A belt-driven roller overhangs the front of an upright plate, and this housing holds its shaft's bearings. Distances run forward from the plate's rear face.
- The plate is 8 mm thick, with a 22 mm bore for the housing.
- The 8 mm shaft turns in two 688 bearings (8 x 16 x 5). Their outer faces lie at 0 and 40 mm, against a spacer and the shaft's collar.
- The roller begins at 42.5 mm. It takes up to 50 N across the shaft at 51 mm, at up to 191 rpm.
- The belt pulls 13.5 mm behind the plate, with 43 N from the drive plus its tension.
- In one of the two places, a 6.8 mm spacer stands on the plate 23.3 mm from the shaft's axis, and a 22 mm idler turns on it from 14 to 35 mm.
- The shop makes 200 a year.

Both bearings need one axis, square to the plate, so the housing is turned from 6061 bar. With the bearings' centres 35 mm apart, 50 N at the roller loads the front one with 50 × 48.5/35 = 69 N.

A 21.97 mm pilot fits the plate's bore over its full 8 mm. A flange, 38 mm across and 4 mm thick, lies on the plate's front and takes three M3 screws on a 30 mm circle. Its 19 mm radius passes the neighbouring spacer by 0.9 mm.

In front of the flange the barrel is 22 mm across, which leaves 1.3 mm to the idler. The seats are 15.985 mm, a light press for the outer rings, and 5 mm deep, so each bearing ends flush. Between them a 14 mm bore leaves a shoulder 1 mm high for each ring.

The model, in OpenSCAD:

```openscad
// Spindle housing.

$fn = 96;

CLEAR_M3 = 3.4;
EDGE_BREAK = 0.3;
PLATE_T = 8;
SPINDLE_D = 22;
SPINDLE_L = 40;
SPINDLE_FLANGE_D = 38;
SPINDLE_FLANGE_T = 4;
SPINDLE_PCD = 30;
BIG_BEARING = [8, 16, 5];  // bore, outside diameter, width

outside = BIG_BEARING[1] - 0.015;
width = BIG_BEARING[2];
pilot = SPINDLE_D - 0.03;
c = EDGE_BREAK;
top = PLATE_T + SPINDLE_FLANGE_T;
eps = 0.01;

// Revolves a half section (diameter, z) about Z.
module turned(profile) {
    rotate_extrude()
        polygon([for (p = profile) [p[0] / 2, p[1]]]);
}

// Places for the screws, evenly spaced on the pitch circle.
module circle_of(count, radius, start = 90) {
    for (k = [0 : count - 1])
        rotate([0, 0, start + 360 * k / count])
            translate([radius, 0, 0])
                children();
}

difference() {
    turned([
        [outside + 2 * c, 0],
        [pilot - 1, 0],
        [pilot, 0.5],
        [pilot, PLATE_T],
        [SPINDLE_FLANGE_D, PLATE_T],
        [SPINDLE_FLANGE_D, top - c],
        [SPINDLE_FLANGE_D - 2 * c, top],
        [SPINDLE_D, top],
        [SPINDLE_D, SPINDLE_L - c],
        [SPINDLE_D - 2 * c, SPINDLE_L],
        [outside + 2 * c, SPINDLE_L],
        [outside, SPINDLE_L - c],
        [outside, SPINDLE_L - width],
        [14, SPINDLE_L - width],
        [14, width],
        [outside, width],
        [outside, c]
    ]);

    circle_of(3, SPINDLE_PCD / 2, 30)
        translate([0, 0, PLATE_T - eps])
            cylinder(d = CLEAR_M3, h = SPINDLE_FLANGE_T + 2 * eps);
}
```
